Two brush rollers scrub a wet floor under a robot. This piece roofs them and ties the brush unit together. Origin: on the floor below the front roller's axis; y to the rear, x from the unit's middle.

- Rollers: 110 mm across, axes 55 up, at y 0 and 115.
- End plates: inner faces at x ±235.
- Spray pipe, 10 mm, at y −50, 103 up, inside the roof.
- Grit channel behind the rollers: its rear wall ends at y 226 and reaches 72 up.
- Two lifting lugs, at x ±72, stand on the roof, 76 mm long about y 88.
- Motors hang over it; their undersides are 135 up.
- Front: two rubber skirts at x ±116, each held by two M3 screws 160 mm apart, 58 up.
- Cable holders with M3 studs on the roof at (130, 156) and (−130, 203).
- Load: up to 750 N of lift, shared by the lugs.
- Detergent all day; 400 a year.

Water and detergent hit this piece all day, so it is 304, laser-cut, bent and coated together with the welded unit. The ends, lugs and grit channel are welded to it.

It is a channel open downward, 470 mm long and 291 mm deep from front to rear. Its top is 130 mm up, between the rollers' 110 and the motors' 135. The front wall hangs down to 48 mm, 4 mm clear of the bristles, and gives the skirts a flat face. The rear wall ends at 60 mm and overlaps the grit channel's wall by 12 mm for the weld.

Those walls also make it a stiff beam. Each lug takes up to 375 N, 162 mm from the nearer end: 61 N m. The two walls alone offer at least 2 × 3 × 70² / 6 = 4,900 mm³, which gives 12 MPa. The roof is worked harder, for the lugs stand about midway between the walls, and it must carry their load across 285 mm. Spread along a lug's 76 mm, 375 N gives 375 × (285 / 4 − 76 / 8) = 23,200 N mm. A strip as wide as the lugs' spacing has 144 × 3² / 6 = 216 mm³, and sees about 107 MPa, half of the 210 MPa at which 304 yields. So 3 mm sheet is enough for bending, and it gives the M3 screws and studs six turns of thread without nuts.

The part in FreeCAD (millimetres):

```python
"""Hood. The origin is on the floor, 188 mm behind the front roller's axis: y here is the brief's y less 188."""

import math

import FreeCAD as App
import Part
from FreeCAD import Vector

DECK_X = 235
HOOD_T = 3
HOOD_TOP = 130
HOOD_FRONT = -250
HOOD_REAR = 41
SKIRT_L = 230
SKIRT_T = 3
SKIRT_HOLES = 160
SKIRT_HOLE_Z = 58
STRAP_T = 2
Y, Z = Vector(0, 1, 0), Vector(0, 0, 1)
SIDES = (1, -1)


def sheet_line(inset, r):
    """One face of the bent sheet in section, from the rear edge over the top to the front edge."""
    x = -DECK_X
    rear, top, front = HOOD_REAR - inset, HOOD_TOP - inset, HOOD_FRONT + inset
    m = r * (1 - math.sqrt(0.5))
    start = Vector(x, rear, 60)
    rear_low, rear_mid, rear_high = Vector(x, rear, top - r), Vector(x, rear - m, top - m), Vector(x, rear - r, top)
    front_high, front_mid, front_low = Vector(x, front + r, top), Vector(x, front + m, top - m), Vector(x, front, top - r)
    end = Vector(x, front, SKIRT_HOLE_Z - 10)
    edges = [
        Part.LineSegment(start, rear_low).toShape(),
        Part.Arc(rear_low, rear_mid, rear_high).toShape(),
        Part.LineSegment(rear_high, front_high).toShape(),
        Part.Arc(front_high, front_mid, front_low).toShape(),
        Part.LineSegment(front_low, end).toShape(),
    ]
    return start, end, edges


def section(t):
    """The section of a bent sheet, with an inner bend radius equal to its thickness."""
    outer_start, outer_end, outer = sheet_line(0, 2 * t)
    inner_start, inner_end, inner = sheet_line(t, t)
    front_edge = Part.LineSegment(outer_end, inner_end).toShape()
    rear_edge = Part.LineSegment(inner_start, outer_start).toShape()
    return Part.Face(Part.Wire([*outer, front_edge, *reversed(inner), rear_edge]))


def bore(places, d, depth):
    """Plain holes, down from each place: a point and the axis toward the screw's head."""
    return [Part.makeCylinder(d / 2, depth, point, axis * -1) for point, axis in places]


CORD_GRIP_AT = [(Vector(130, -32, HOOD_TOP), Z), (Vector(-130, 15, HOOD_TOP), Z)]
SKIRT_AT = [Vector(s * (SKIRT_L / 2 + 1), HOOD_FRONT, SKIRT_HOLE_Z) for s in SIDES]
SKIRT_SCREWS = [(p + Vector(u * SKIRT_HOLES / 2, -(SKIRT_T + STRAP_T), 0), Y * -1) for p in SKIRT_AT for u in SIDES]

hood = section(HOOD_T).extrude(Vector(2 * DECK_X, 0, 0))
hood = hood.cut(bore(SKIRT_SCREWS + CORD_GRIP_AT, 3, 9))

result = hood
Part.show(result)
```
